A soft black tyre is needed for the front wheels of a push-along toy buggy, 60 mm across and 17 mm wide, at 200,000 a year. It goes by hand onto a rim in two halves. Each half has a drum with a radius of 24.4 mm at the wheel's flank, which tapers by 1 degree toward the middle and ends 1.5 mm short of it; three keys, 3 mm wide and evenly spaced, bridge the 3 mm gap between the drums from 22.5 to 24 mm radius. The tyre must not creep or come off, must grip smooth floors and should have a chunky tread. Only its outer flank is seen. The wheel carries up to 27 N.

TPE of about 70 Shore A grips, stretches and can be moulded in a plain two-part tool. The bore is 0.5 mm smaller in radius than the drums, so the tyre sits stretched by 2 %. A 3 mm bead round its middle drops into the gap between the drums and is trapped when the rim closes; three gaps in the bead take the keys and stop creep.

From bore to tread the band would be 6.1 mm thick and slow to cool. Since the inner flank is hidden, I core it from there with six pockets, 2 mm wide at the mouth and 12 mm deep. Ribs of 1.4 mm between them keep the tread supported.

The tread has 20 grooves from each shoulder, staggered and 1 mm deep. They narrow toward the middle, so they draw along the axle, and the tool parts round the middle of tread and bead without an undercut.

CAD program (CadQuery, mm):

```python
"""Front tyre."""

from math import radians, tan
import cadquery as cq

DRAFT = 1
WHEEL_R = 30
RIM_R = 24.4
TYRE_GRIP = 0.5
BEAD_W, BEAD_H = 3, 1.5  # the tyre's inner bead is caught between the drums' ends
PEGS, KEY_W = 3, 3  # number and width of the rim's keys, which stand in gaps of the bead
POCKETS, POCKET_IN, POCKET_OUT, POCKET_DEPTH, POCKET_RIB = 6, 25.2, 27.2, 12, 1.4  # in the front tyre's inner flank
TREAD, CROWN = 1, 0.4
FRONT_W = 17
FRONT_SHOULDER = 4.8
FRONT_GROOVES, FRONT_GROOVE = 20, [(-1.9, 9), (1.9, 9), (1.8, 5.5), (0.8, 3.5), (0.5, 0.3), (-0.5, 0.3), (-0.8, 3.5), (-1.8, 5.5)]


def both_sides(points):
    """An outline from its half on the side of +y."""
    return [(x, -y) for x, y in points if y] + [(x, y) for x, y in points if y][::-1]


def turned(points):
    """A section of (radius, height) points, revolved about z."""
    return cq.Workplane("XZ").polyline(points).close().revolve(360, (0, 0, 0), (0, 1, 0))


def tyre_ring(width, shoulder, under, side):
    """The tyre's outside, drawn in by under at the tread and by side at each flank."""
    radius, half = WHEEL_R - under, width / 2 - side
    outline = (
        cq.Workplane("XY")
        .moveTo(radius - CROWN, -half)
        .threePointArc((radius, 0), (radius - CROWN, half))
        .lineTo(0, half)
        .lineTo(0, -half)
        .close()
    )
    section = cq.Sketch().face(outline.val()).vertices(">X").fillet(max(shoulder - under, 0.6))
    return cq.Workplane("XZ").placeSketch(section).revolve(360, (0, 0, 0), (0, 1, 0))


def tyre(width, shoulder, groove, count):
    """A plain band with one bead round the middle of its bore. Staggered grooves narrow from both shoulders toward the middle."""
    bore = RIM_R - TYRE_GRIP
    waist = bore - (width - BEAD_W) / 2 * tan(radians(DRAFT))
    cutter = cq.Workplane("YZ", origin=(WHEEL_R, 0, 0)).polyline(groove).close().extrude(-3.5)
    staggered = cutter.rotate((0, 0, 0), (1, 0, 0), 180).rotate((0, 0, 0), (0, 0, 1), 180 / count)
    pair = cutter.union(staggered).val()
    grooves = cq.Workplane("XY").polarArray(0, 0, 360, count).eachpoint(lambda loc: pair.moved(loc))
    keys = (
        cq.Workplane("XY")
        .polarArray(waist - 0.1 - BEAD_H, 0, 360, PEGS)
        .box(2 * BEAD_H, KEY_W, BEAD_W, combine=False)
    )
    return (
        tyre_ring(width, shoulder, 0, 0)
        .cut(grooves)
        .union(tyre_ring(width, shoulder, TREAD, 0.4))
        .cut(turned(both_sides([(bore - BEAD_H, BEAD_W / 2), (waist, BEAD_W / 2), (bore, width / 2), (0, width / 2)])))
        .cut(keys)
    )


def tyre_pockets():
    """A ring of pockets with ribs between them cores the front tyre out from its inner flank."""
    narrow = POCKET_DEPTH * tan(radians(DRAFT))
    ring = turned([(POCKET_IN, 0), (POCKET_OUT, 0), (POCKET_OUT - narrow, POCKET_DEPTH), (POCKET_IN + narrow, POCKET_DEPTH)])
    ribs = (
        cq.Workplane("XY")
        .polarArray(POCKET_IN, 0, 360, POCKETS)
        .rect(8, POCKET_RIB)
        .extrude(POCKET_DEPTH, taper=-DRAFT)
    )
    return ring.cut(ribs).translate((0, 0, -FRONT_W / 2))


result = tyre(FRONT_W, FRONT_SHOULDER, FRONT_GROOVE, FRONT_GROOVES).cut(tyre_pockets())
```
